- Sprung contact in a robot's charging dock. It carries 1 A at 19 V to a plate on the robot.
- Datum: the floor of the shoe's pocket, on its centre line. Forward is toward the robot.
- Pocket: upright, round-ended, 20.4 x 6.4 mm at its floor, slightly wider at its mouth, 11.2 mm ahead.
- The floor is 2.1 mm thick with a 3.4 mm hole in the middle. The supply lead arrives behind it.
- Robot's plate: upright, turned 16 degrees from square. It crosses the centre line 16.9 mm ahead, from 0.5 mm below to 6.9 mm above it.
- A coil spring 5 mm across sits on the floor. It pushes with 0.5 N at 8.2 mm long and 0.75 N at 5.2.
- Two stops in the pocket, 5.2 mm ahead, end the stroke. The shoe must not fall out.
- Docks many times a day, in house dust.
- 120,000 a year, two per dock.

The plate arrives 16 degrees out of square, and the robot never parks quite straight. A flat face would touch on one edge. I give the shoe a half-round front of 3 mm radius, which touches along an upright line at any such angle.

The body is 20 mm tall and 6 mm wide with round ends, so the pocket guides it and it can't turn. Its straight part of 14 mm covers the plate's full height.

From its flat back a 3.2 mm stem runs through the spring and the hole. Behind the pocket's floor a groove takes a retaining clip, and the lead is soldered to the last 3 mm. The groove begins 11.8 mm behind the flat back. At 10.3 mm the clip would meet the floor just as the shoe touches a plate 16.9 mm ahead, and none of the spring's 0.5 N would reach the plate. The further 1.5 mm keeps the clip off the floor while the robot is docked, so the spring presses on the plate alone. When the robot leaves, the shoe comes 1.5 mm forward until the clip stops it, with the last 1.5 mm of its body still in the pocket. Body, stem and conductor are one piece, so no joint inside can work loose.

Turning can't make this shape, and milling 120,000 a year is slow. Zinc die-casting forms it whole, groove included, with the mould parted along the stem. Nickel plating gives a surface that conducts, solders and resists wear.

The part in FreeCAD (millimetres):

```python
"""Contact shoe. A bar along x, which is upright in the dock, with round ends; its stem points to +y, rearward.
The origin is on the axis of the round front, 13.7 mm ahead of the pocket's floor when the shoe bears on the robot's plate."""

import math
import FreeCAD as App
import Part
from FreeCAD import Vector

CONTACT_ANGLE = 74
CONTACT_R = 165.3
DOCK_Y0 = 176
DOCK_SEAM = 49
DOCK_DRAFT = 0.7
SHOE_X = 44
SHOE_Z = 71
SHOE_W = 6
SHOE_H = 20
SHOE_BACK_Y = 168
SHOE_STEM_D = 3.2
SHOE_PRESSED = 1.5  # the plate pushes the shoe in so far, which lifts the clip off the pocket's floor


def sin(a):
    return math.sin(math.radians(a))


def cos(a):
    return math.cos(math.radians(a))


def tan(a):
    return math.tan(math.radians(a))


def line(a, b):
    return Part.LineSegment(a, b).toShape()


def arc(a, b, c):
    return Part.Arc(a, b, c).toShape()


SHOE_Y = (CONTACT_R + SHOE_W / 2 - SHOE_X * cos(CONTACT_ANGLE)) / sin(CONTACT_ANGLE)
SHOE_CLIP_Y = DOCK_Y0 + 2 + (SHOE_Z + 3 - DOCK_SEAM) * tan(DOCK_DRAFT)
SHOE_GROOVE = SHOE_CLIP_Y + SHOE_PRESSED - SHOE_Y

r, half, back = SHOE_W / 2, SHOE_H / 2, SHOE_BACK_Y - SHOE_Y
end = half - r  # centre of the round ends

# Round front: half a turn about x, from +z through -y to -z
front_outline = Part.Wire([
    line(Vector(-half, 0, 0), Vector(half, 0, 0)),
    arc(Vector(half, 0, 0), Vector(end + r * cos(45), 0, r * sin(45)), Vector(end, 0, r)),
    line(Vector(end, 0, r), Vector(-end, 0, r)),
    arc(Vector(-end, 0, r), Vector(-end - r * cos(45), 0, r * sin(45)), Vector(-half, 0, 0)),
])
front = Part.Face(front_outline).revolve(Vector(0, 0, 0), Vector(1, 0, 0), 180)

# Straight bar behind it
bar_outline = Part.Wire([
    line(Vector(-end, 0, -r), Vector(end, 0, -r)),
    arc(Vector(end, 0, -r), Vector(half, 0, 0), Vector(end, 0, r)),
    line(Vector(end, 0, r), Vector(-end, 0, r)),
    arc(Vector(-end, 0, r), Vector(-half, 0, 0), Vector(-end, 0, -r)),
])
bar = Part.Face(bar_outline).extrude(Vector(0, back, 0))

# Stem with the clip's groove
stem = SHOE_STEM_D / 2
stem_points = [
    Vector(0, back, 0),
    Vector(stem, back, 0),
    Vector(stem, SHOE_GROOVE, 0),
    Vector(1.15, SHOE_GROOVE, 0),
    Vector(1.15, SHOE_GROOVE + 0.65, 0),
    Vector(stem, SHOE_GROOVE + 0.65, 0),
    Vector(stem, SHOE_GROOVE + 3.6, 0),
    Vector(stem - 0.4, SHOE_GROOVE + 4, 0),
    Vector(0, SHOE_GROOVE + 4, 0),
]
stem_outline = Part.makePolygon(stem_points + [stem_points[0]])
pin = Part.Face(stem_outline).revolve(Vector(0, 0, 0), Vector(0, 1, 0), 360)

result = bar.fuse(front).fuse(pin).removeSplitter()
Part.show(result)
```
